The near pole of a panelboard's main breaker feeds the right-hand bus bar, and the breaker itself stands in the way. A conductor must lead round it. x counts from the panel's centre line, y from the breaker's middle, z from the terminals' top face.

- Breaker terminal: M10 bolt at (112, -63.5). Bus bar, 40 mm wide: M12 bolt at (76.2, 136). Both seats are at z = 0.
- The breaker's case extends to x = 127 and y = 101.5.
- Earthed plate at z = -26.5, with a screw's head at (128, 104.2) up to z = -22.5; the next phase's strap from z = 30.5 up, with a 28 mm eye over the M12 bolt. Keep 25.4 mm of air to both. Bare phases also need 50.8 mm over surfaces.
- Insulating combs hold the strap at z = 2.5, with about 24 mm of surface between phases. Their slots, 36.6 mm deep and 5.6 mm wide at the bottom, start at x = 167 (y = 34 and 100) and at y = 119 (x = 114); 16 mm wide bars close them.
- 400 A continuous, 73.5 kA fault peak.
- 2,000 a year.

Both bolted seats are at the same height, and the air gaps allow metal only from z = -1.1 to 5.1. The strap is therefore a flat, three-sided piece of 5 mm copper, laser cut with no bends. It leaves the breaker to the right, runs along the case's end, and returns to the bus bar.

Two places miss the 25.4 mm of air, and get caps of silicone rubber, 1 mm thick. UL practice asks at least 0.71 mm of a liner that stands in for air. The M12 bolt's bare head, on a 3 mm washer, reaches z = 5 + 3 + 7.5 = 15.5, about 16 mm from the edge of the next strap's eye. Its cap covers head and washer, and goes on after tightening, before the next strap; the bare lap round it, at z = 5, keeps 30.5 - 5 = 25.5 mm. The earthed screw's head is 24.6 mm from the strap's edge, 0.8 mm short. Its cap is glued on and reaches 3 mm down the 4 mm head, to clear the breaker's liner; what stays bare lies at least 22.5 + 3 = 25.5 mm below the strap.

The width is 38 mm. Three notches, each 17 mm wide and 2.3 mm deep, take the bars that close the combs, so the strap cannot creep through them. At a notch 35.7 × 5 = 178.5 mm² carry 400 A, or 2.2 A/mm².

The notches leave some play once the strap is coated: 17 - 2 × 0.3 = 16.4 mm for a 16 mm bar, and 35.7 + 2 × 0.3 = 36.3 mm of strap in a slot 36.6 mm deep. Notches 16.6 mm wide and 2 mm deep would leave none. The slot's width does leave none: 5 + 2 × 0.3 = 5.6 mm of strap fill it at the bottom. The combs' designer is asked for slots 6 mm wide there, for 0.4 mm of play. The model below shows neither the combs nor the caps.

The strap above is 30.5 mm away, centre to centre. A 73.5 kA peak drives the two apart with 2·10⁻⁷ × 73,500² / 0.0305 = 35 kN/m. Over the 66 mm between the side combs, bending reaches 35.4 × 66² / 8 / 158 = 122 MPa; the longer corner spans need a fault test.

The combs' surface path is too short for bare phases. The strap is tinned all over, then coated with 0.3 mm of epoxy except on its two bolted laps.

The part in OpenSCAD (millimetres):

```openscad
// Main strap C.

$fn = 96;

CLEAR_M10 = 11;
CLEAR_M12 = 13.5;
BUS_PITCH = 76.2;
BUS_W = 40;
BUS_BOLT_Y = 527;
MAIN_X = -26;
MAIN_Y = 391;
POLE_PITCH = 63.5;
LOAD_BOLT_X = 138;
STRAP_W = 38;
STRAP_T = 5;
STRAP_LANE_X = 184;
STRAP_TAB = 14;
STRAP_COAT = 0.3;
COMB_W = 16;
COMB_X = 114;
COMB_Y = [491, 425];
COMB_NOTCH = 2.3;
COMB_PLAY = 0.4;  // of a comb's bar in a coated notch
eps = 0.01;

pole_y = -POLE_PITCH;
bus_x = BUS_PITCH;
bus_y = BUS_BOLT_Y - MAIN_Y;
bolt_x = MAIN_X + LOAD_BOLT_X;
legs = [[pole_y, bolt_x - STRAP_TAB], [bus_y, bus_x - BUS_W / 2]];  // y, toe
inner = STRAP_LANE_X - STRAP_W / 2;

module lane() {
    translate([STRAP_LANE_X, (pole_y + bus_y) / 2])
        offset(r = 2 * STRAP_T)
            offset(delta = -2 * STRAP_T)
                square([STRAP_W, bus_y - pole_y + STRAP_W], center = true);
}

module outline() {
    // rounds the inner corners between the lane and its legs
    offset(r = -STRAP_T)
        offset(delta = STRAP_T)
            union() {
                lane();
                for (leg = legs)
                    translate([leg[1], leg[0] - STRAP_W / 2])
                        square([STRAP_LANE_X - leg[1], STRAP_W]);
            }
}

module comb_notch() {
    square([2 * COMB_NOTCH, COMB_W + 2 * STRAP_COAT + COMB_PLAY], center = true);
}

module hole(d, x, y) {
    translate([x, y, -eps])
        cylinder(d = d, h = STRAP_T + 2 * eps);
}

difference() {
    linear_extrude(STRAP_T)
        outline();

    translate([0, 0, -eps])
        linear_extrude(STRAP_T + 2 * eps) {
            for (y = COMB_Y)
                translate([inner, y - MAIN_Y])
                    comb_notch();
            translate([COMB_X, bus_y - STRAP_W / 2])
                rotate(90)
                    comb_notch();
        }

    hole(CLEAR_M10, bolt_x, pole_y);
    hole(CLEAR_M12, bus_x, bus_y);
}
```
